On the side of a robot's elbow a small motor and its belt pulley stand out through a window, and they need a housing that keeps out coolant mist and brings in the arm's cable conduit. From a datum on the flat seat above the elbow axis, with x along the forearm and y down, the window runs from x = -159 to -26 and y = -54 to 42; the 60 mm square motor fills x = -130 to -28 and, at the end of its belt adjustment, stands 52 mm above the seat, its bracket near x = -135, centred like the motor on y = 0, is 82 mm wide at the seat, 79 at its top and 54 high, and the pulley reaches x = -156. Six M4 threads lie at x = -174 and -13, y = -48, -6.5 and 35, the conduit's M25 x 1.5 gland has to enter square to the seat at (-80, -38), in line with a clamp inside, and 300 are made yearly.

I make a drafted box with a flange, sand cast in A356. Its walls are 4 mm thick, about 3.3 round the top edge, and it is 60 mm high, so the room inside is 56 high. That leaves 4 mm over the motor at the end of its adjustment and about 2 over the bracket. Inside, the lower wall leans from y = 43 at the seat to 41 at the bracket's top, which leaves 1.5 to 2 mm beside the bracket, the tightest place in the box.

The gland sets the one thick place. A 4 mm wall would hold under three turns of M25 x 1.5, so a round boss raises the top there. Once spot faced it is 7 mm thick, nearly five turns, and the face gives the gland's seal something flat to close on.

The flange stands 12 mm beyond the box at both ends, where the six screws are. Small spot faces leave 5 mm under their heads and stay clear of the drafted wall. The underside is the only large machined face. It is closed all round the window, so a film of sealant is enough.

The part in CadQuery (millimetres):

```python
"""Motor cover."""

import math
import cadquery as cq

DRAFT = 2  # degrees on cast walls
STOCK = 3  # on cast faces that are machined
CLEARANCE = {3: 3.4, 4: 4.5, 5: 5.5, 6: 6.6, 8: 9, 10: 11, 12: 13.5, 16: 18}
POD_FROM, POD_TO, POD_BELOW, POD_ABOVE, POD_SEAT, POD_TOP = -168, -19, 47, 60, 70, 130  # the cover; seat and top are measured from the arm's middle plane
POD_FLANGE = 12

POD_SPOTS, POD_GRIP = [(x, y) for x in (POD_FROM - 6, POD_TO + 6) for y in (-48, -6.5, 35)], 5
POD_INLET = (-80, -38, POD_TOP - POD_SEAT + 3)


def mound(x0, x1, y0, y1, radius, z, height, edge=0):
    """A rounded rectangle at z, raised with draft, its top edge rounded."""
    outline = cq.Sketch().rect(x1 - x0, y1 - y0).vertices().fillet(radius)
    body = (
        cq.Workplane("XY", origin=((x0 + x1) / 2, (y0 + y1) / 2, z))
        .placeSketch(outline)
        .extrude(height, taper=DRAFT)
    )
    return body.faces(">Z").edges().fillet(edge) if edge else body


def boss(radius, height, x, y, z):
    """A drafted round boss with its foot, of that radius, at z."""
    return cq.Workplane("XY", origin=(x, y, z)).circle(radius).extrude(height, taper=DRAFT)


def motor_cover_skin():
    """Origin on its seat above the elbow axis, y down."""
    hood = mound(POD_FROM, POD_TO, -POD_ABOVE, POD_BELOW, 14, 0, POD_TOP - POD_SEAT, 9)
    flange = mound(POD_FROM - POD_FLANGE, POD_TO + POD_FLANGE, -POD_ABOVE - 1, POD_BELOW + 1, 12, -STOCK, STOCK + 6)
    return hood.union(flange)


def motor_cover_blank():
    x, y, z = POD_INLET
    inlet = boss(18 + 14 * math.tan(math.radians(DRAFT)), 12, x, y, z - 12)
    cavity = mound(POD_FROM + 4, POD_TO - 4, 4 - POD_ABOVE, POD_BELOW - 4, 10, -4, POD_TOP - POD_SEAT, 3)
    return motor_cover_skin().union(inlet).cut(cavity)


# Takes the stock off the seat
stock = cq.Workplane("XY", origin=(0, 0, -STOCK)).box(800, 800, 2 * STOCK)
cover = motor_cover_blank().cut(stock)

# Screw holes with spot faces
cover = (
    cover.copyWorkplane(cq.Workplane("XY", origin=(0, 0, POD_GRIP + 2)))
    .pushPoints(POD_SPOTS)
    .cboreHole(CLEARANCE[4], 8, 2)
)

# Cable gland M25
result = (
    cover.copyWorkplane(cq.Workplane("XY", origin=POD_INLET))
    .pushPoints([(0, 0)])
    .hole(25, 8)
)
```
